- Lower of two parallel plates, 38.5 mm apart, that form an eight-rotor crop sprayer's hub. 120 a year.
- Datum: hub centre, x left, y aft, mm. All screws M3.
- Eight arm brackets, at 22.5° and every 45°: radii 218 and 236, 12.5 to either side. Each pulls outward with 380 N.
- Four legs: x ±56.1 and ±80.1, y ±165 and ±195.
- Four tank hooks on the diagonals: radii 113.3 and 132.2. 250 N down each in a hard landing, taken by ribs above.
- Ribs and braces: (±80.1, ±101), (±72, ±101), (86, ±72).
- Posts: (0, ±101), (±46, -239); radius 183 at 0, ±45, ±135, 180°.
- Power board: radius 66, diagonals.
- Pump frames: (±40.5, -154), (±40.5, -246). Lamp: (±14, -240).
- Cable grommet: 8 mm hole, (0, -167).
- Belly cover: 0.25 mm PET film, taped to the underside as far as the arm brackets, with 6.5 mm holes round the screw heads. It keeps spray off the electronics.
- Arm leads, 7.5 mm thick, are tied down at radius 109.3.
- Wet outdoors; water must drain from the brackets.

The arms pull in the plate's own plane, and ribs take the hooks' load, so it can be thin and open. I cut it by laser from 1.5 mm 7075 and anodise it against the spray; 120 a year don't justify a press tool.

The outline is an octagon, 380 mm across flats, with eight ears 34 mm wide for the brackets and a tongue for the nose. Inside, a 13 mm rim and an inner ring are joined in triangles by webs 7 to 14 mm wide, which run to the legs, hooks and rib screws. Between the webs only windows above 400 mm² are opened, with 5 mm corners.

Each ear has a 20 x 16 mm drain window. Beside it and the screw holes about 17 mm² remain, so 380 N makes 23 MPa. Two slots at each arm take a cable tie round its leads.

The model, in build123d:

```python
"""Lower plate."""

import math
from build123d import *

ARMS = 8
SECTOR = 360 / ARMS
UP = (0, 0, 1)
BOTH = (1, -1)
ON_BASE = (Align.CENTER, Align.CENTER, Align.MIN)
LOWER_T = 1.5
LOWER_TOP = 500
LOWER_Z = LOWER_TOP - LOWER_T
PIVOT_R = 271
CLEAR = {2: 2.4, 2.5: 2.9, 3: 3.4, 4: 4.5, 5: 5.5}  # ISO 273 medium clearance holes


def sin(degrees):
    return math.sin(math.radians(degrees))


def cos(degrees):
    return math.cos(math.radians(degrees))


def turned(point, degrees):
    x, y = point
    return x * cos(degrees) - y * sin(degrees), x * sin(degrees) + y * cos(degrees)


def four(x, y):
    return [(sx * x, sy * y) for sx in BOTH for sy in BOTH]


def circle_of(radius, count, start=0):
    return [turned((radius, 0), start + 360 * k / count) for k in range(count)]


def sheet_of(shape, thickness, holes):
    """A flat piece with round holes: {diameter: places}."""
    with BuildPart() as piece:
        extrude(shape, thickness, dir=UP)
        for d, places in holes.items():
            with Locations(*places):
                Cylinder(d / 2, thickness, align=ON_BASE, mode=Mode.SUBTRACT)
    return piece.part


BRACKET_W = 30
BRACKET_SCREWS = [(x, s * 12.5) for x in (-53, -35) for s in BOTH]
BUNDLE_D = 7.5
FOOT_D = 32
SKID_X = 366
SKID_Z = FOOT_D / 2
LEG_Y = 180
LEG_LEAN = 31


def leg_x(z):
    return SKID_X - (z - SKID_Z) * math.tan(math.radians(LEG_LEAN))


FLANGE_X = (-25, 13)
FLANGE_POSTS, FLANGE_SCREWS = [(-20, s * 15) for s in BOTH], [(4, s * 15) for s in BOTH]
TANK_FLAT = 128.5
HOOK_R = TANK_FLAT + 0.2
RIB_X = leg_x(LOWER_Z) + FLANGE_SCREWS[0][0]
HOOK_SCREWS = (RIB_X / cos(45), HOOK_R + 3.5)
FRAME_X = 38
FRAME_T = 5
FRAME_Y = (-250, -150)
FRAME_SCREWS = (-246, -154)
FRAME_HOLES = [(s * (FRAME_X + FRAME_T / 2), y) for s in BOTH for y in FRAME_SCREWS]
TONGUE_HALF, TONGUE_Y, NOSE_POSTS = 50, -250, [(s * 46, -239) for s in BOTH]
LAMP_SCREWS = [(s * 14, -240) for s in BOTH]
HUB_FLATS, EAR_R = 190, 240
LEG_TOPS = four(leg_x(LOWER_Z), LEG_Y)
at_legs = lambda places: [(x + math.copysign(1, x) * dx, y + dy) for x, y in LEG_TOPS for dx, dy in places]
LEG_POSTS, LEG_SCREWS = at_legs(FLANGE_POSTS), at_legs(FLANGE_SCREWS)
WEB_AT = 101
HOOK_HOLES = [circle_of(radius, 4, 45) for radius in HOOK_SCREWS]
BRACE_HEAD, BRACE_RUN = 19, 53
TRAY_POSTS, TRAY_BRACES = [(0, s * WEB_AT) for s in BOTH], four(BRACE_HEAD, WEB_AT)
RING_POSTS = [turned((183, 0), angle) for angle in (-45, 0, 45, 135, 180, 225)]  # they keep the upper plate's rim from buckling under the arms' thrust
ROOT_HOLES = [turned((PIVOT_R + x, y), SECTOR * (k + 0.5) - 90) for k in range(ARMS) for x, y in BRACKET_SCREWS]
PDB_POSTS = circle_of(66, 4, 45)
INLET_AT = (86, 0)
INLET_SCREWS = (BRACE_HEAD, -BRACE_HEAD)
INLET_HOLES = [(INLET_AT[0], INLET_AT[1] + y) for y in INLET_SCREWS]
BRACES = [*zip(TRAY_BRACES, four(BRACE_HEAD + BRACE_RUN, WEB_AT)), *[((x, y), (x, y + math.copysign(BRACE_RUN, y))) for x, y in INLET_HOLES]]  # head and foot
BRACE_FEET = [foot for head, foot in BRACES]
TIE_R = WEB_AT / cos(SECTOR / 2)
TIE_T = 0.9
TIE_SLOT = (3, 1.5)
FLOOR_HOLE = ((0, -167), 8)


def hub_outline():
    with BuildSketch() as plan:
        RegularPolygon(HUB_FLATS, ARMS, major_radius=False, rotation=SECTOR / 2)
        with PolarLocations(EAR_R / 2, ARMS, SECTOR / 2):
            RectangleRounded(EAR_R, BRACKET_W + 4, 3)
        with Locations((0, TONGUE_Y / 2)):
            RectangleRounded(2 * TONGUE_HALF, -TONGUE_Y, 3)
        for x, y in LEG_POSTS:
            if abs(y) > LEG_Y:
                with Locations((x, y - math.copysign(6, y))):
                    RectangleRounded(16, 23, 5)
    return plan.sketch


LOWER_RIM = 13
WINDOW_ROUND = 5
LEAST_WINDOW = 400
CORNER = turned((200, 0), SECTOR / 2)
PDB_POST_X = PDB_POSTS[0][0]
TONGUE_WINDOW = (0, -211), (66, 42)
EAR_WINDOW = 226, (20, 16)  # drains a root bracket


def all_round(a, b, width):
    """A web and its images in the other three quarters."""
    return [(p, q, width) for p, q in zip(four(*a), four(*b))]


KNEE = (RIB_X, WEB_AT)
HUB_WEBS = [*all_round(KNEE, (RIB_X, LEG_Y), 9), *all_round(KNEE[::-1], CORNER, 11), *all_round(KNEE, KNEE[::-1], 13),
            *all_round(KNEE, (0, WEB_AT), 11), *all_round(KNEE[::-1], (WEB_AT, 0), 11),
            *all_round((WEB_AT, 0), CORNER, 7), *all_round((0, WEB_AT), CORNER[::-1], 7)]
LOWER_WEBS = [*HUB_WEBS, *all_round((PDB_POST_X, 0), (PDB_POST_X, WEB_AT), 9), *all_round((RIB_X, RIB_X), KNEE, 9), *all_round(HOOK_HOLES[0][0], HOOK_HOLES[1][0], 14),
              *[((x, y), (WEB_AT, y), 12) for x, y in BRACE_FEET if x == INLET_AT[0]], *[((s * (FRAME_X + 4), FRAME_Y[1]), (s * (FRAME_X + 4), -HUB_FLATS), 12) for s in BOTH]]
LOWER_SEATS = [*[(at, (42, 42), 5) for at in four(LEG_TOPS[0][0] + sum(FLANGE_X) / 2, LEG_Y)], (FLOOR_HOLE[0], (18, 22), 6)]


def truss(rim, webs, seats):
    """A hub plate's plan; seats are (place, size, corner radius)."""
    with BuildSketch() as windows:
        RegularPolygon(HUB_FLATS - rim, ARMS, major_radius=False, rotation=SECTOR / 2)
        for a, b, width in webs:
            SlotCenterPoint((Vector(a) + Vector(b)) / 2, b, width, mode=Mode.SUBTRACT)
        for at, size, radius in seats:
            with Locations(at):
                RectangleRounded(*size, radius, mode=Mode.SUBTRACT)
    with BuildSketch() as plan:
        add(rounded(hub_outline().face(), WINDOW_ROUND))
        for window in windows.faces().filter_by(lambda face: face.area > LEAST_WINDOW):
            add(rounded(window, -WINDOW_ROUND), mode=Mode.SUBTRACT)
        with Locations(TONGUE_WINDOW[0]):
            RectangleRounded(*TONGUE_WINDOW[1], WINDOW_ROUND, mode=Mode.SUBTRACT)
    return plan.sketch


def rounded(face, radius):
    """The face with its inside corners rounded, or with a negative radius its outside ones."""
    face = Face(face.outer_wire().offset_2d(radius).offset_2d(-radius))
    return face if face.normal_at().Z > 0 else -face


FLOOR_SCREWS = TRAY_POSTS + RING_POSTS + BRACE_FEET + four(RIB_X, WEB_AT)  # their heads lie in holes of the belly cover
LOWER_HOLES = {CLEAR[3]: ROOT_HOLES + FLOOR_SCREWS + LEG_POSTS + LEG_SCREWS + NOSE_POSTS + HOOK_HOLES[0] + HOOK_HOLES[1] + FRAME_HOLES + PDB_POSTS + LAMP_SCREWS,
               FLOOR_HOLE[1]: [FLOOR_HOLE[0]]}

with BuildSketch() as plan:
    add(truss(LOWER_RIM, LOWER_WEBS, LOWER_SEATS))
    with PolarLocations(EAR_WINDOW[0], ARMS, SECTOR / 2):
        RectangleRounded(*EAR_WINDOW[1], WINDOW_ROUND, mode=Mode.SUBTRACT)
    with PolarLocations(TIE_R, ARMS, SECTOR / 2), Locations(*[(0, s * (BUNDLE_D + TIE_T) / 2) for s in BOTH]):
        Rectangle(*TIE_SLOT, mode=Mode.SUBTRACT)

result = sheet_of(plan.sketch, LOWER_T, LOWER_HOLES)
```
